To find its home position, a robot's carriage must interrupt a light barrier at the left end of its travel. With the carriage's middle as x = 0 and its bearing-block face as y = 0, its underside has M3 threads at x -46 and -32, y -13.5, and a lug begins at x = -20. At home the beam lies at x = -59; the barrier's fork is 5 mm wide, centred 0.6 mm below the underside, and open from y = 3 to its base at y = 12, and the carriage may overrun by 6 mm. The bearing blocks, which end with the carriage at x = -50, must not reach the fork, whose near face is at x = -56.5 at home. The part bears no load, and 200 are made a year.

The beam is 9 mm beyond the carriage's end, so the part is a small plate with a finger that reaches exactly that far. The blocks then stay clear of the fork when the axis homes.

A flat blank is enough, because the fork is centred 0.6 mm below the carriage's underside. Sheet of 1.2 mm puts its own middle there and leaves 1.9 mm to each side of the fork. I cut it by laser from DC01 steel, which is opaque and stiff, and zinc-plate it.

The finger is 6 mm wide, from y = 4 to 10, so it passes the fork's base with 2 mm and can run on through the fork in an overrun. The foot is 22 mm wide, ends 8 mm short of the lug, and has two 3.4 mm holes. Corners have a 1 mm radius.

CAD program (CadQuery, mm):

```python
"""X flag. In the carriage's x and y."""

import cadquery as cq

CLEAR = {2.5: 2.9, 3: 3.4, 4: 4.5, 5: 5.5, 6: 6.6}
SHEET = 1.2
CARRIAGE_HALF = 50
X_FLAG_SCREWS = (-46, -32)
X_FLAG_Y = -13.5
X_FLAG_REACH = 9

(first, last), tip = X_FLAG_SCREWS, -CARRIAGE_HALF - X_FLAG_REACH
outline = [(first - 4, X_FLAG_Y - 4), (last + 4, X_FLAG_Y - 4), (last + 4, 10), (tip, 10), (tip, 4), (first - 4, 4)]
flag = (
    cq.Workplane("XY")
    .polyline(outline)
    .close()
    .extrude(SHEET)
    .edges("|Z")
    .fillet(1)
    .faces(">Z")
    .workplane(origin=(0, 0, SHEET))
    .pushPoints([(x, X_FLAG_Y) for x in X_FLAG_SCREWS])
    .hole(CLEAR[3])
)

result = flag
```
